- Closes the carrying handle at the tail of a 12.6 kg garden robot; 15,000 a year.
- Datum: x forward from the rear axle, y left, z up from the ground, in mm.
- Handle's lower half: a tray with its rim at z 154. Its outline runs from (−78, ±104) through (−118, ±104) to (−157, ±62). The hand opening is 28 × 112, centred on x −122.
- Screws of 4.2 mm come up from the tray at (−147, ±28) and (−112, ±78) and reach 10 mm past the rim.
- The housing's rear wall stands at x −90 as far as y ±86, then slants to (−76, ±100). From z 146 up it leans inward by 1°. It must not be touched.
- The deck, a cover on top of the housing, overhangs the handle's front: its lower edge lies at z 168.3 and reaches back to x −97 between y ±60. It must not be touched either.
- Load: 250 N upward, through the four screws.
- Bare hands, rain and sun.

The hand closes round this piece, though the fingers lift mostly under the tray. If the whole load pulled on this piece, it would act on the bar, in line with the two rear screws, and these would take nearly all of it: 250 / 2 = 125 N each. Over 6 mm of full thread that is 125 / (π × 4.2 × 6) = 1.6 MPa of shear, which the plastic bears easily. I mould it in PP-GF30 as a shell with 3 mm walls, open underneath, so the tool needs no slide.

It rises 14 mm above the rim, to z 168, which is 0.3 mm below the deck. That is too little: this piece, the housing and the deck can each be 0.2 to 0.3 mm off in height, up to 0.9 mm together, so on some robots the two will touch. The top face must be sunk by 0.7 mm ahead of x −100, between y ±72; this makes the gap 1 mm and leaves the roof 2.3 mm thick there, clear of the bosses and dimples. The bar behind the hand opening is 21 mm wide at the seam. A chamfer of about 3.5 mm runs round the outer edge and round the opening, so no sharp corner presses into the fingers.

Four bosses hang from the roof down to the seam. Their pilots are 11 mm deep, which leaves 1 mm beyond the screws' tips, and the outer face stays unbroken. The front edge follows the housing with a gap of 1 to 1.5 mm. Six shallow dimples, 8 mm across, mark the top.

CAD program (CadQuery, mm):

```python
"""Handle top."""

import math
import cadquery as cq

WALL = 3  # wall thickness
DRAFT = 1
BOSS_D = 8.4
PILOT_D = 3.3
HOUSING = [(434, 95, 30), (350, 192, 40), (152, 192, 14), (116, 168, 20), (-60, 168, 12), (-60, 120, 12), (32, 120, 8), (32, 100, 8), (-76, 100, 12), (-90, 86, 12)]
HANDLE = [(-78, 104, 4), (-118, 104, 12), (-157, 62, 14)]
HANDLE_Z = (141, 154, 168)
GRIP_HOLE_X, GRIP_HOLE = -122, (28, 112, 7)
HANDLE_SCREWS = [(-147, 28), (-112, 78)]
HANDLE_DIMPLES, DIMPLE = [(-108, 71), (-104, 90), (-91, 95)], (8, 0.5)  # diameter and depth


def tan(degrees):
    return math.tan(math.radians(degrees))


def both(half):
    """A half outline, or half a pattern, with its mirror image across the middle."""
    return [*half, *((p[0], -p[1], *p[2:]) for p in reversed(half) if p[1])]


def pad(size, x=0, y=0):
    """The outline of a rounded rectangle (length, width, radius)."""
    length, width, r = size
    return [(x + i * length / 2, y + j * width / 2, r) for i, j in ((1, 1), (-1, 1), (-1, -1), (1, -1))]


def contour(corners, z, inset=0):
    """Lines and arcs round an outline at height z, moved inward by inset."""
    at = [cq.Vector(c[0], c[1], z) for c in corners]
    hand = math.copysign(1, sum(a.cross(b).z for a, b in zip(at, at[1:] + at[:1])))
    turns = []
    for k, c in enumerate(corners):
        u, v = (at[k] - at[k - 1]).normalized(), (at[(k + 1) % len(at)] - at[k]).normalized()
        inward = (cq.Vector(-u.y, u.x, 0) + cq.Vector(-v.y, v.x, 0)) * (hand / (1 + u.dot(v)))
        bend, tip = math.atan2(u.cross(v).z, u.dot(v)), at[k] + inward * inset
        convex = math.copysign(1, bend * hand)
        r = max(c[2] - inset * convex, 0.5)
        reach = r * math.tan(abs(bend) / 2)
        turns.append((tip - u * reach, tip + (inward - inward.normalized()) * (r * convex), tip + v * reach))
    edges = []
    for k, (start, middle, end) in enumerate(turns):
        edges.append(cq.Edge.makeLine(turns[k - 1][2], start))
        edges.append(cq.Edge.makeThreePointArc(start, middle, end))
    return edges


def wall_between(low, high):
    """The plane, cone or ruled face from an edge of one level to the same edge of the next."""
    a, b, c, d = low.startPoint(), low.endPoint(), high.endPoint(), high.startPoint()
    if low.geomType() == "LINE":
        return cq.Face.makeFromWires(cq.Wire.makePolygon([a, b, c, d], close=True))
    center, high_center = low.arcCenter(), high.arcCenter()
    if (center - high_center).cross(cq.Vector(0, 0, 1)).Length < 1e-6:
        axis = (a - center).cross(low.tangentAt(0)).normalized()
        section = cq.Face.makeFromWires(cq.Wire.makePolygon([a, d, high_center, center], close=True))
        sector = cq.Solid.revolve(section, math.degrees(low.Length() / low.radius()), center, center + axis)
        return cq.Workplane(obj=sector).faces("%CONE").val()
    return cq.Face.makeRuledSurface(low, high)


def tiers(corners, *levels):
    """A solid through levels (z, inset) of one outline."""
    rings = [contour(corners, z, inset) for z, inset in levels]
    walls = [wall_between(a, b) for low, high in zip(rings, rings[1:]) for a, b in zip(low, high)]
    ends = [cq.Face.makeFromWires(cq.Wire.assembleEdges(ring)) for ring in (rings[0], rings[-1])]
    return cq.Workplane(obj=cq.Solid.makeSolid(cq.Shell.makeShell([ends[0], *walls, ends[1]])))


def prism(corners, z0, z1, inset=0, draft=DRAFT):
    """An outline at z0, drawn to z1 and narrowing by the draft (widening, if that is negative)."""
    return tiers(corners, (z0, inset), (z1, inset + abs(z1 - z0) * tan(draft)))


def cone(x, y, z0, z1, d, draft):
    """A round boss or hole of diameter d at z0, narrowing toward z1 by the draft."""
    high = abs(z1 - z0)
    return cq.Workplane(obj=cq.Solid.makeCone(d / 2, d / 2 - high * tan(draft), high, cq.Vector(x, y, z0), cq.Vector(0, 0, z1 - z0)))


def pilot(x, y, z0, z1, d=PILOT_D):
    """A cored hole for a thread-forming screw that enters at z0."""
    return cone(x, y, z0, z1, d + 0.1, 0.5)


def handle_body(z0, z1, w, edge):
    """One half of the handle, from the seam z0 to its back z1."""
    levels = [(z0 - bool(w), w), (z1 - edge - w / 2, w + 0.3), (z1 - w, w + edge - w / 2)]
    grip_hole = tiers(pad(GRIP_HOLE, GRIP_HOLE_X), *((z, -inset) for z, inset in levels))
    return tiers(both(HANDLE), *levels).cut(grip_hole)


room = handle_body(HANDLE_Z[1], HANDLE_Z[2], WALL, 3.5)
room = room.cut(prism(both(HOUSING), 150, 170, -1 - WALL, -DRAFT))
for x, y in both(HANDLE_SCREWS):
    room = room.cut(cone(x, y, HANDLE_Z[1] - 1, HANDLE_Z[2], BOSS_D, -DRAFT))

top = handle_body(HANDLE_Z[1], HANDLE_Z[2], 0, 3.5)
top = top.cut(prism(both(HOUSING), 150, 170, -0.8, -DRAFT)).cut(room)
for x, y in both(HANDLE_SCREWS):
    top = top.cut(pilot(x, y, HANDLE_Z[1], HANDLE_Z[2] - WALL))
for x, y in both(HANDLE_DIMPLES):
    top = top.cut(cone(x, y, HANDLE_Z[2], HANDLE_Z[2] - DIMPLE[1], DIMPLE[0], 10))

result = top
```
